- Closes the front of a 240 g camera quadcopter, carries its front lamps and takes the knocks when it flies into things. 0 to 40 °C; 100,000 a year.
- Datum: centre plane; rear seam, measured forward; rear edge of the chin, measured up.
- Frame: bulkhead face 11.9 mm forward, top 9.9 up, with two slots 1.6 wide at ±6, open above, floors 6.4 up. Bosses for 1.7 mm screws from below at ±6.5, 5.3 forward; their feet, 1.4 up, slope with the chin.
- Top shell: above 12.4 up, its edge runs through (33, 0), (30, 0.8), (17, 10.7) and (14.1, 11.9) forward; 0.2 mm gap.
- Lamp unit each side: seat 9.9 forward, 7 mm screw at ±13.3, 7.2 up. Light pipes 2.5 x 3.1, 2.8 x 3.5 and 3.1 x 3.8 at ±19.2, 23.8 and 28.2, about 7.3 up.
- A 7 x 6 mm compass is glued inside the tip.
- Reach at most 30 mm forward.

The cap has to pass knocks to the frame and line up with three neighbours, so I make it one ABS shell, injection moulded, with 1.2 mm walls. It draws off forward, which frees the lamp windows, the bosses and the tabs in one direction.

Two ribs butt on the bulkhead and take a frontal hit. From each, a 1.2 mm thick tab runs 2.4 mm on into a slot, with 0.2 mm at each side and a tapered tip to find it.

Two screws through the chin hold the cap up against the frame. Their holes lie across the draw, so one slide from below forms both. The chin rises 2.5° toward the nose, and each screw head gets a level seat.

The lamp windows leave 0.1 mm round each pipe. The lamp units screw to 4 mm bosses with 7.5 mm deep pilot holes. A groove 0.45 mm wide and 0.3 mm deep outlines the eyes.

CAD program (CadQuery, mm):

```python
"""Nose cap, in the craft's own frame: forward is -y, up is +z. The rear seam lies at y = -45.7, the chin's rear edge at z = 27.1."""

import math
import cadquery as cq

WALL = 1.2
DRAFT, BOSS_DRAFT, RIB_DRAFT = 1.0, 0.8, 0.6
GAP = 0.2  # at seams, and round pieces that lie inside others
PILOT_D = 1.35
CLEAR_D = 2.0
HEAD_ROOM_D = 3.6
BOSS_D = 4.0
CHIN_Z = 27.1
SHELF_Z = 30.3
RIM_Z = 39.5
SHELF_UNDER = SHELF_Z - WALL
SKIN_ROWS = [
    (-72, 42.4, 28.8, 33.6, 31.6, 32.0), (-63.7, 44.4, 29.0, 39.8, 32.2, 38.1), (-60, 45.0, 29.1, 42.3, 32.5, 40.1), (-56.5, 45.5, 29.3, 43.7, 32.7, 41.0),
    (-52, 45.9, 29.5, 44.6, 32.9, 41.8), (-46.5, 46.4, 30.0, 45.1, 33.1, 42.4), (-37.5, 47.1, 30.6, 45.5, 33.2, 42.9),
    (-27, 48.1, 31.0, 46.1, 33.2, 43.1), (-22, 48.5, 30.8, 46.4, 33.2, 43.1), (-17, 48.9, 29.3, 46.9, 32.8, 43.2),
    (-11.5, 49.2, 25.8, 47.8, 30.1, 43.4), (-3, 49.5, 21.2, 49.0, 24.9, 43.6), (3, 49.7, 19.5, 49.3, 21.6, 44.2),
    (6.5, 49.7, 19, 49.4, 20.6, 45.4), (10.5, 49.7, 18.8, 49.4, 20.3, 42.9), (23, 49.4, 18.5, 49.1, 20.3, 42.5), (48, 48.5, 17.9, 48.2, 20.3, 42.0)]
PANEL_ROWS = [(-73, 36.8, 15.3, 36.6), (-69.3, 38.4, 15.1, 38.2), (-63.7, 40.6, 14.7, 40.3), (-57.6, 42.4, 14.1, 42.1),
              (-46.5, 44.8, 14.2, 44.4), (-37.5, 46.1, 14.3, 45.7), (-27, 47.5, 14.3, 47.0), (-15.5, 48.6, 14.2, 48.1)]
PANEL_BANK = (8, 7)  # run and rise of the bank beside it
NOSE_TIP, NOSE_R, NOSE_LEAN = (0, -70, 38.5), 150, 20
FACET_CORNER, FACET_TURN, FACET_LEAN = (17.6, -69, 40.3), 31, 11
CHIN_RISE, JAW_X, JAW_TURN, JAW_LEAN = 2.5, 33.4, 60, 61
CAP_Y = -45.7
SHELL_END_Y = 44
CAP_SEAM = [(14.1, -57.6), (17, -56.4), (30, -46.5), (33, CAP_Y)]
CAP_TAB_X = 6
CAP_TAB_Z = (31.2, 33.6, 36.4)
BULKHEAD_Y = -57.6
CAP_SCREW, CAP_SEAT_Z = (6.5, -51), 27.45  # from below, through the chin
EYE = [(15.6, 32.4, 6), (21, 29.9, 6), (31.5, 30.6, 2), (31.5, 38.9, 1.8), (15.6, 37.3)]  # the groove round each eye, which runs on across the nose
EYE_GROOVE, EYE_DEPTH, BROW_X = 0.45, 0.3, 17.2
LIGHTS = [(18, 20.3, 32.9, 35.8), (22.5, 25.1, 32.7, 36), (26.7, 29.6, 32.7, 36.3)]  # x and z of each window
LAMP_X = 13.3
LAMP_Z = 34.3
LENS_Y = -55.6


def slope(degrees):
    return math.tan(math.radians(degrees))


def both(half):
    """A whole outline from its half at +x."""
    return [*half, *[(-p[0], *p[1:]) for p in reversed(half)]]


def tiers(x0, x1, z0, z1, *levels):
    """A solid through levels (y, inset) of a rectangle that lies across y."""
    wires = [
        cq.Wire.makePolygon(
            [(x0 + by, y, z0 + by), (x1 - by, y, z0 + by), (x1 - by, y, z1 - by), (x0 + by, y, z1 - by)],
            close=True,
        )
        for y, by in levels
    ]
    return cq.Workplane(obj=cq.Solid.makeLoft(wires, True))


def pin(start, end, d, draft=BOSS_DRAFT):
    """A round pin or hole that has the diameter at its start and narrows toward its end."""
    run = cq.Vector(*end) - cq.Vector(*start)
    cone = cq.Solid.makeCone(d / 2, d / 2 - run.Length * slope(draft), run.Length, cq.Vector(*start), run.normalized())
    return cq.Workplane(obj=cone)


def brick(x0, x1, y0, y1, z0, z1):
    return cq.Workplane("XY", origin=(x0, y0, z0)).box(x1 - x0, y1 - y0, z1 - z0, centered=False)


def even(rows, count):
    """Rows at even steps, on curves that pass through the given ones and never overshoot them."""
    steps = [b[0] - a[0] for a, b in zip(rows, rows[1:])]
    rates = [[(v - u) / h for u, v in zip(a, b)] for a, b, h in zip(rows, rows[1:], steps)]
    slopes = [rates[0], *([2 * p * q / (p + q) if p * q > 0 else 0 for p, q in zip(a, b)] for a, b in zip(rates, rates[1:])), rates[-1]]
    out = []
    for i in range(count):
        s, k = i * sum(steps) / (count - 1), 0
        while k < len(steps) - 1 and s > steps[k]:
            s, k = s - steps[k], k + 1
        t, h = s / steps[k], steps[k]
        out.append([(1 + 2 * t) * (1 - t) ** 2 * a + t * (1 - t) ** 2 * h * p + t * t * (3 - 2 * t) * b + t * t * (t - 1) * h * q
                    for a, b, p, q in zip(rows[k], rows[k + 1], slopes[k], slopes[k + 1])])
    return out


def crowned(y, crown, side):
    """A section across y: an arc through the crown, then straight lines through the points (x, z) of each side."""
    ring = [cq.Vector(x, y, z) for x, z in both(side)]
    arc = cq.Edge.makeThreePointArc(ring[-1], cq.Vector(0, y, crown), ring[0])
    return cq.Wire.assembleEdges([arc, *[cq.Edge.makeLine(a, b) for a, b in zip(ring, ring[1:])]])


def facets(corner, turn, lean, depth):
    """All that lies outside a pair of flat facets, turned outward from the nose and leaning under."""
    turn, lean = math.radians(turn), math.radians(lean)
    facing = cq.Vector(math.sin(turn) * math.cos(lean), -math.cos(turn) * math.cos(lean), -math.sin(lean))
    along = cq.Vector(math.cos(turn), math.sin(turn), 0)
    facet = cq.Plane(cq.Vector(*corner) - facing * depth, along, facing)
    return cq.Workplane(facet).rect(400, 400).extrude(200).mirror("YZ", union=True)


def nose(depth):
    """All that lies behind the nose's bowed front and its two corner facets, that deep under them."""
    lean = math.radians(NOSE_LEAN)
    up, back = cq.Vector(0, -math.sin(lean), math.cos(lean)), cq.Vector(0, math.cos(lean), math.sin(lean))
    base = cq.Plane(cq.Vector(*NOSE_TIP) + back * NOSE_R - up * 90, cq.Vector(1, 0, 0), up)
    return cq.Workplane(base).circle(NOSE_R - depth).extrude(120).cut(facets(FACET_CORNER, FACET_TURN, FACET_LEAN, depth))


def hull(depth):
    """The upper body without its centre panel and nose facets, that deep under its surface."""
    rows, sections, foot = even(SKIN_ROWS, 31), [], 24 - depth
    for k, (y, crown, x3, z3, x4, z4) in enumerate(rows):
        a, b = rows[max(k - 1, 0)], rows[min(k + 1, len(rows) - 1)]
        down, inward = (depth * math.hypot(1, (b[i] - a[i]) / (b[0] - a[0])) for i in (3, 4))
        x5 = x4 + (z4 - foot) * slope(DRAFT)
        sections.append(crowned(y, crown - down, [(x3 - 0.6 * inward, z3 - down), (x4 - inward, z4 - 0.4 * down), (x5 - inward, foot)]))
    return cq.Workplane(obj=cq.Solid.makeLoft(sections))


def skin(depth):
    """The upper body as one solid, that deep under its surface."""
    run, rise = PANEL_BANK
    panel = [crowned(y, mid - 1.05 * depth, [(x + depth / 2, z - 1.05 * depth), (x + depth / 2 + run, z - 1.05 * depth + rise)]) for y, mid, x, z in even(PANEL_ROWS, 13)]
    return hull(depth).cut(cq.Workplane(obj=cq.Solid.makeLoft(panel))).intersect(nose(depth))


def behind_seam(shift):
    """The plan of all that lies behind the seam of the nose cap."""
    return both([*[(x, y + shift) for x, y in CAP_SEAM], (40, CAP_Y + shift), (40, SHELL_END_Y)])


def chin_room(depth):
    """All that lies above the nose cap's floor and the two facets of its jaw, that far inside them."""
    z = CHIN_Z + depth
    side = [(-80, z + (CAP_Y + 80) * slope(CHIN_RISE)), (CAP_Y + 5, z - 5 * slope(CHIN_RISE)), (CAP_Y + 5, 60), (-80, 60)]
    room = cq.Workplane("YZ").polyline(side).close().extrude(40, both=True)
    return room.cut(facets((JAW_X, CAP_Y, CHIN_Z), JAW_TURN, JAW_LEAN, depth))


def cap_notch():
    """Where the top shell reaches forward into the nose cap."""
    return cq.Workplane("XY", origin=(0, 0, RIM_Z)).polyline(behind_seam(-GAP / 2 - 0.02)).close().extrude(52 - RIM_Z)


def cap_screw_holes():
    """A level seat in the sloping chin for each screw's head, and its hole."""
    seat = pin((*CAP_SCREW, CAP_SEAT_Z), (*CAP_SCREW, CHIN_Z - 3), HEAD_ROOM_D, -BOSS_DRAFT)
    hole = cq.Workplane("XY", origin=(*CAP_SCREW, CHIN_Z)).circle(CLEAR_D / 2).extrude(SHELF_UNDER - CHIN_Z)
    return seat.union(hole).mirror("YZ", union=True)


groove = cq.Workplane("XZ", origin=(0, -50, 0)).polyline([p[:2] for p in both(EYE)]).close().extrude(25)
for x, z, *r in both(EYE):
    if r:
        groove = groove.edges(cq.selectors.NearestToPointSelector((x, -62.5, z))).fillet(r[0])
groove = groove.faces(">Y").wires().toPending().offset2D(-EYE_GROOVE).cutBlind(25)
groove = groove.cut(brick(-BROW_X, BROW_X, -75, -50, LAMP_Z, 45))

(foot, step, top), flanks = CAP_TAB_Z, (CAP_TAB_X - WALL / 2, CAP_TAB_X + WALL / 2)
bosses = (
    tiers(*flanks, foot, top, (BULKHEAD_Y, 0), (-72, -(BULKHEAD_Y + 72) * slope(RIB_DRAFT)))
    .union(pin((LAMP_X, LENS_Y, LAMP_Z), (LAMP_X, -72, LAMP_Z), BOSS_D, -BOSS_DRAFT))
    .mirror("YZ", union=True)
)

cap = skin(0).intersect(chin_room(0))
cap = cap.cut(skin(WALL).intersect(chin_room(WALL)))
cap = cap.cut(brick(-40, 40, CAP_Y - GAP / 2, 60, 0, 60)).cut(cap_notch()).cut(groove.cut(nose(EYE_DEPTH)))
cap = cap.union(bosses.intersect(nose(WALL / 2)))

# Two tabs butt on the frame's bulkhead, and their tapered tips enter its slots
tabs = tiers(*flanks, step, top, (BULKHEAD_Y, 0), (BULKHEAD_Y + WALL, 0.02), (BULKHEAD_Y + 2 * WALL, 0.3))
cap = cap.union(tabs.mirror("YZ", union=True))

for light in LIGHTS:
    window = tiers(*light, (-56, -GAP), (-70, 14 * slope(RIB_DRAFT) - GAP))
    cap = cap.cut(window.mirror("YZ", union=True))

# The cored holes that the lamps' screws form their threads in
pilots = pin((LAMP_X, LENS_Y, LAMP_Z), (LAMP_X, LENS_Y - 7.5, LAMP_Z), PILOT_D, 0.7).mirror("YZ", union=True)
cap = cap.cut(cap_screw_holes()).cut(pilots)

result = cap
```
